The tine of a scrap grapple is a box with a hydraulic cylinder inside. This part is the box's outer cover, and helps to keep it stiff in twist. Datum: the hinge axis, tine open; places are (out, up) in mm.

- It joins two side plates, 124 mm apart inside. Their upper edges run straight from (104, 136) to (202, 119) and on to (311, 53).
- The front of the box must be closed down toward the shell, which has a fold at (344, −54). Water and grit must still get out there.
- The cylinder's highest hose fitting sweeps below, up to 110 mm above the hinge, between 110 and 215 mm out.
- A grease nipple on the rod's eye points up at (266, 54). A gun's coupler, 16 mm across, must reach it.
- Falling scrap hits this part. 400 are needed a year.

A cover that also closes a box in twist can be thin, as long as it is welded along both sides. I use 3 mm S355, laser cut and folded twice: one piece, with no seam across the tine.

The blank is a plain strip 123 mm wide that goes between the side plates, with 0.5 mm of play on each side. At the full 124 mm it would have none, and a strip cut slightly wide, or plates pulled together by their welds, would keep it from dropping in. Its first two facets, 100 and 127 mm long, follow their edges and stand 2 mm proud, which forms a corner for short fillet welds. The third, 100 mm long, turns down steeply to close the front. It stops about 15 mm above the shell's fold, and that gap is the drain. The bends have an inside radius of 8 mm.

A 62 × 24 mm slot in the second facet lies over the grease nipple. It is wide enough for the coupler, and its length lets the gun tilt along the tine. The slot is cut with the blank, before folding.

The part in CadQuery (millimetres):

```python
"""Back. The origin is the middle of its upper end, on the outer face, at (104, 138) from the hinge; X runs down the first facet, 10 degrees below the level."""

from math import cos, radians, sin
import cadquery as cq

TINE_HALF, SIDE_T = 67, 5
TINE_INSIDE = TINE_HALF - SIDE_T
SKIN_BEND_R = 8
BACK_HALF = TINE_INSIDE - 0.5  # play at each side plate, so that it drops in
BACK_FACETS = [(100, -10), (127, -31), (100, -71)]  # length, slope
BACK_T = 3
SLOT_LENGTH, SLOT_WIDTH, SLOT_AT = 62, 24, 85  # reaches the rod eye's grease nipple


def folded(half, facets, thickness, radius):
    """A plate that starts along X under z = 0, half wide to each side, and is folded downward from facet to facet."""
    slopes = [radians(slope - facets[0][1]) for _, slope in facets]
    outer = [(0, 0)]
    for (length, _), slope in zip(facets, slopes):
        x, z = outer[-1]
        outer.append((x + length * cos(slope), z + length * sin(slope)))

    # the inner face's corners lie on the mitre of each bend
    inner = []
    for (x, z), a, b in zip(outer, slopes[:1] + slopes, slopes + slopes[-1:]):
        mitre = thickness / cos((a - b) / 2)
        middle = (a + b) / 2
        inner.append((x + mitre * sin(middle), z - mitre * cos(middle)))

    plate = cq.Workplane("XZ").polyline(outer + inner[::-1]).close().extrude(half, both=True)
    for corners, r in ((outer, radius + thickness), (inner, radius)):
        for x, z in corners[1:-1]:
            plate = plate.edges(cq.selectors.NearestToPointSelector((x, 0, z))).fillet(r)
    return plate


blank = folded(BACK_HALF, BACK_FACETS, BACK_T, SKIN_BEND_R)
fold = radians(BACK_FACETS[0][1] - BACK_FACETS[1][1])
second_facet = cq.Plane(
    origin=(BACK_FACETS[0][0], 0, 0),
    xDir=(cos(fold), 0, -sin(fold)),
    normal=(sin(fold), 0, cos(fold)),
)
slot = (
    cq.Workplane(second_facet)
    .center(SLOT_AT, 0)
    .slot2D(SLOT_LENGTH, SLOT_WIDTH)
    .extrude(-BACK_T)
)

result = blank.cut(slot)
```
